- 12,000 a year are needed, six for each 250 A fuse switch.
- The part carries the current between a fuse contact and a busbar, and holds the contact in the switch's moulded base.
- Datum: axis of the M10 terminal bolt; y toward the fuse.
- Busbar: 25 mm wide, 5 mm thick, lies on top and ends at y = 12.5. The bolt's nut sits in the base below.
- Base: a 3.5 mm tapping screw at y = 18, head 6.6 mm across; kerbs 25.6 mm apart beside the bolt.
- Fuse contact: stands on top from y = 23 to 43. Its flat foot is 12 mm wide and must be joined with little resistance.
- A leaf spring 16 mm wide passes underneath at y = 33.
- Load: the fuse's blade drags 50 N up or down on the contact.
- Air in the box reaches about 60 °C.

A short flat conductor does this job. At 12,000 a year a stamping tool pays, so I crop the strap from 25 x 5 mm copper strip and pierce its two holes.

The full section gives 250 / 125 = 2.0 A/mm². The narrowest place on the current's way is beside the 4 mm screw hole: 250 / (21 x 5) = 2.4 A/mm². The 25 mm width matches the busbar, and leaves 0.3 mm to each kerb, which stops the strap from turning as the bolt is tightened.

The strap is 57.5 mm long. It runs 12.5 mm past the bolt, so the busbar lies on a full 25 x 25 mm. At the other end it reaches 2 mm beyond the contact, a land for the fillet of silver braze. The braze covers 12 x 20 mm, about 1 A/mm².

The small screw sits between busbar and contact and holds the strap down near the blade's pull. The strap is silvered for its joints.

CAD program (FreeCAD, mm):

```python
"""Terminal strap.

Here y = 0 is midway between the fuse's two contacts (the jaws), and y runs away from the fuse:
the bolt's axis, the brief's datum, is at y = 92.5, and the brief's y is 92.5 less the y here.
The strap's top is at z = -38.
"""

import FreeCAD as App
import Part
from FreeCAD import Vector

CLEAR = {3.5: 4, 5: 5.5, 6: 6.6, 8: 9, 10: 11}
BAR_W, BAR_T, BAR_END = 25, 5, 12.5
JAW_GAP = 99
STRAP_SCREW_Y = 74.5
TERMINAL_Y = 92.5
STRAP_TOP, STRAP_LAND = -38, 2  # the land before the jaw takes the fillet of the braze
STRAP_Z = STRAP_TOP - BAR_T

strap_start = JAW_GAP / 2 - STRAP_LAND
strap_length = TERMINAL_Y + BAR_END - strap_start
strap = Part.makeBox(BAR_W, strap_length, BAR_T, Vector(-BAR_W / 2, strap_start, STRAP_Z))
for y, d in ((STRAP_SCREW_Y, CLEAR[3.5]), (TERMINAL_Y, CLEAR[10])):
    strap = strap.cut(Part.makeCylinder(d / 2, BAR_T + 2, Vector(0, y, STRAP_Z - 1)))

result = strap
Part.show(result)
```
